The round base of an exhibit's crane arm turns just above a wooden deck and carries everything on top. Take its underside and centre as datum, with x forward.

- **Below:** a spindle head, 76 mm across, with a centring pilot 39.97 mm in diameter and 5 high, and six M6 threads on a 60 mm circle, the first 30° from x. The deck's opening is 144 mm wide, and a felt dust ring of 158 mm outside diameter brushes your underside.
- **Above, all welded on at 10 mm height:** two shoulder plates from x = -85 to -5, between 21 and 26 mm either side of the middle; two cylinder lugs from x = 33 to 82, 5.5 to 10.5 mm either side; and a hose guide at x = 78 to 81, from y = 13 to 67.
- **In your centre bore, from above:** an aluminium hose collar, 40.1 mm in diameter, pressed in 5 mm deep. The arm's hoses rise through it.

The cylinder can push 1.71 kN on its lugs' pin at (70, 53), backward and 29° downward. Visitors see this part. 3 a year.

Since the upper parts are welded on, and the hose collar is pressed into the bore, I choose a plain disc of S235, laser cut from 10 mm plate.

The hose guide sets the diameter. Its outer corner lies 105 mm from the centre, so the disc is 210 mm across. That also covers the deck's opening and the dust ring.

For the thickness, I look at the plate where it leaves the spindle's head, 38 mm from the centre. The cylinder's push bends it there with about 45 N m: 1.50 kN x 48 mm less 0.83 kN x 32 mm. The disc is 196 mm wide at that line, which gives a section modulus of 3,260 mm³ and a stress of 14 MPa. The rest is stiffness and calm behaviour under the welds.

The centre bore is finished to 40 mm on the mill, because it centres the arm on its spindle and grips the hose collar. Six 6.6 mm holes take the bolts. Both rim edges are broken by 0.3 mm, also on the mill, since the disc is too large to tumble.

CAD program (CadQuery, mm):

```python
"""Turntable."""

import cadquery as cq

HEAD_PCD = 60
PILOT_D = 40
TABLE_D = 210
TABLE_T = 10
LEAD = 0.4
EDGE_BREAK = 0.3  # on both rim edges, since the disc is too large to tumble
TABLE_BOLT_D = 6.6

result = (
    cq.Workplane("XY")
    .circle(TABLE_D / 2)
    .extrude(TABLE_T)
    .edges("%CIRCLE")
    .chamfer(EDGE_BREAK)
    # pilot bore with its lead-in
    .faces(">Z")
    .workplane()
    .hole(PILOT_D)
    .faces(">Z")
    .edges(cq.selectors.RadiusNthSelector(0))
    .chamfer(LEAD)
    # table bolts
    .faces(">Z")
    .workplane(origin=(0, 0, TABLE_T))
    .polarArray(HEAD_PCD / 2, 30, 360, 6)
    .hole(TABLE_BOLT_D)
)
```
